The right landing leg of a drone ends in a bare aluminium strip, 24 mm wide and 6 mm thick, that comes down at 64 degrees to the ground and leans forward by 50 mm in 142. Over those 142 mm it narrows from 38 mm to 24. The middle of its end, which is cut parallel to the aircraft's length, is 4.7 mm above the ground. This part closes that end and gives it a level sole, 2 mm above the ground, for a round rubber foot 8 mm across and 2 mm thick, whose centre is 3 mm further out than the strip's end. A hard landing puts 460 N through it. It works in wet grass and grit. One goes on each aircraft, 60 a year.

The strip arrives at a compound angle and the sole must be level, so the part is a slanted pocket joined to a flat foot. Sintered nylon prints that directly, and paint closes its surface.

The pocket is 6.3 mm wide for the 6 mm strip, which leaves room for glue. It takes in 12 mm of the leg. Its sides follow the leg's forward lean and taper, so the shoe goes on along the leg.

In a hard landing the strip's end bears on the bottom of the pocket. The part of 460 N along the leg is about 415 N. On 144 mm² that is 2.9 MPa on average. The foot stands 3 mm outside the middle of the strip's end, so the load also tips the shoe, by 460 x 3 = 1380 N mm. If the pocket's two side walls took all of that alone, it would bend them at about 14 MPa, and sintered nylon bears about 45. So the glue only has to fill the gap and keep the shoe from falling off.

With the pocket's walls, the sole is about 33 x 13 mm. It is larger than the rubber foot, so that it still spreads the load when the rubber sinks into soft ground. Everything below the sole's plane is cut off level.

The part in build123d (millimetres):

```python
"""Shoe right, drawn where it stands on the aircraft: x runs aft from the nose, y to the right from the middle, z up from the ground."""

from functools import cache
from build123d import *

SLIP = 0.1  # glue line or sliding play in a printed seat
LEG_X, LEG_Z, LEG_T, LEG_W, LEG_R, LEG_ANGLE, LEG_FLAT, LEG_SHANK = 424, 164, 6, (38, 24), 48, 64, 81, 142
LEG_SWEEP = 50
FOOT_T = 2
CUT = Mode.SUBTRACT
UPSIDE_DOWN = Rot(180, 0, 0)


def box(xs, ys, zs, place=Location()):
    (x0, x1), (y0, y1), (z0, z1) = sorted(xs), sorted(ys), sorted(zs)
    return place * Solid.make_box(x1 - x0, y1 - y0, z1 - z0, Plane((x0, y0, z0)))


def pad(xs, ys, zs, radius, place=Location()):
    """A box with its upright edges rounded."""
    plain = box(xs, ys, zs)
    return place * plain.fillet(radius, plain.edges().filter_by(Axis.Z))


def about(size, middle=0):
    return middle - size / 2, middle + size / 2


LEG_KNEE = Pos(LEG_X, LEG_FLAT, LEG_Z - LEG_T - LEG_R)  # centre of the leg's bend
LEG_END = LEG_KNEE * Rot(-LEG_ANGLE, 0, 0) * Pos(-LEG_SWEEP, LEG_SHANK, LEG_R + LEG_T / 2)
FOOT = Pos(LEG_END.position.X, LEG_END.position.Y + 3, FOOT_T)


@cache
def make_shoe_right():
    with BuildPart() as part:
        add(pad(about(LEG_W[1] + 9, 2), about(LEG_T + 3.5), (-12, 14), 3, LEG_END * Rot(90, 0, 0) * UPSIDE_DOWN))
        add(pad(about(LEG_W[1] + 2), about(13), (0, 3), 4, FOOT))
        add(box(about(80), about(80), (-20, 0), FOOT), mode=CUT)
        slope = LEG_SWEEP / LEG_SHANK
        corners = [(-LEG_W[1] / 2 - 0.2, SLIP), (LEG_W[1] / 2 + 0.2, SLIP), (LEG_W[1] / 2 + 1.4 + 20 * slope, -20), (-LEG_W[1] / 2 - 1.4 + 20 * slope, -20)]
        with BuildSketch(Plane(LEG_END)):
            Polygon(*corners[::-1], align=None)
        extrude(amount=LEG_T / 2 + 0.15, both=True, mode=CUT)
    return part.part


result = make_shoe_right()
```
